We need something to keep a model car's battery from sliding backward. One car, one piece.

Take the car's centre line and the top of its floor as datum. The floor is 1.5 mm stainless sheet and folds up at 51° about 32 mm to the right of the centre line, with a small inside radius. The pack lies lengthwise. Its lower stick is 24 mm in diameter, centred 23 mm right and 15 mm up; the upper stick lies above it and further out. The pack's rear end is flat.

The motor's pinion turns just 1.5 mm behind that end. Its lowest point is 27.6 mm above the floor, 26 mm right of centre. A drive shaft runs close to the centre line.

The pack weighs 380 g; allow four times that in a hard landing, 15 N. The car is used on damp rock.

Only the lower stick needs a stop, so I keep the piece low. It is a flat plate of 1.52 mm stainless 304, the same sheet as the floor, so it welds to it easily and needs no paint. Laser cutting gives the whole outline.

The plate stands across the car. It starts 12 mm right of the centre line, clear of the shaft, and runs out to the sloping side, so it can be welded along both floor and slope. It is 19.5 mm high, which covers the stick's centre and stays 8 mm under the pinion. The lower outer corner is cut off, 1 mm high and 2 mm wide, to clear the radius of the fold.

Even if only the 19 mm foot held, 15 N at 15 mm up would give 225/7.3 = 31 MPa, so thicker sheet would add only weight.

CAD program (build123d, mm):

```python
"""Battery stop, drawn as seen from the car's front.

x runs from the centre line to the car's left, so the plate lies at minus x. y is the height above the ground, which on_flare, flare_inside_x and the sizes' names call z; the floor's top is at 73.52.
The plate's own z points forward, and the pack bears on the face at z = 1.52.
"""

from math import cos, radians, sin, tan
from build123d import *

SHEET = 1.52
BEND_K = 0.38  # every fold has an inside radius of one thickness
FLOOR_Z = 72
FLOOR_TOP = FLOOR_Z + SHEET
FLOOR_HALF = 33
FLARE_ANGLE = 51
BATTERY_STOP_X, BATTERY_STOP_Z = -12, 93
X, Y, Z = Vector(1, 0, 0), Vector(0, 1, 0), Vector(0, 0, 1)


def polar(radius, angle, centre=(0, 0)):
    return centre[0] + radius * cos(radians(angle)), centre[1] + radius * sin(radians(angle))


def on_flare(s, depth=0.0):
    """(x, z) of the left flare, s up its outside and depth in from there."""
    return polar(depth, FLARE_ANGLE + 90, polar(s, FLARE_ANGLE, (FLOOR_HALF, FLOOR_Z)))


def flare_inside_x(z):
    x0, z0 = on_flare(0, SHEET)
    return x0 + (z - z0) / tan(radians(FLARE_ANGLE))


def setback(angle, t):
    return 2 * t * tan(radians(angle) / 2)


def allowance(angle, t):
    return radians(angle) * t * (1 + BEND_K)


def outline(points, radius=0.0):
    """A sketch of a polygon with its corners rounded."""
    area = sum(a[0] * b[1] - a[1] * b[0] for a, b in zip(points, [*points[1:], points[0]]))
    with BuildSketch() as sketch:
        Polygon(*(points if area > 0 else points[::-1]), align=None)
        if radius:
            fillet(sketch.vertices(), radius)
    return sketch.sketch


def flat_battery_stop():
    heel = flare_inside_x(FLOOR_TOP + 1)
    return outline([(BATTERY_STOP_X, FLOOR_TOP), (BATTERY_STOP_X, BATTERY_STOP_Z), (-flare_inside_x(BATTERY_STOP_Z), BATTERY_STOP_Z), (-heel, FLOOR_TOP + 1),
                    (2 - heel, FLOOR_TOP)])


flat = flat_battery_stop()
t = SHEET
folds = ()

def strip(x0, x1):
    return (flat & Face.make_rect(abs(x1 - x0), 2000, Plane(((x0 + x1) / 2, 0, 0)))).faces()

starts = {1 if x > 0 else -1: (x - setback(angle, t) * (1 if x > 0 else -1), angle) for x, angle in folds}
with BuildPart() as sheet:
    extrude(strip(starts.get(-1, (-1000,))[0], starts.get(1, (1000,))[0]), t, dir=Z)
    for side, (start, angle) in starts.items():
        end, hinge = start + side * allowance(angle, t), Axis((start, 0, 2 * t), (0, -side, 0))
        for zone in strip(start, end):
            box = zone.bounding_box()
            revolve(Face.make_rect(box.size.Y, t, Plane((start, box.center().Y, t / 2), x_dir=Y, z_dir=X)), hinge, angle)
        for flange in strip(end, side * 1000):
            add(Solid.extrude(flange, Z * t).translate((start - end, 0, 0)).rotate(hinge, angle))

result = sheet.part
```
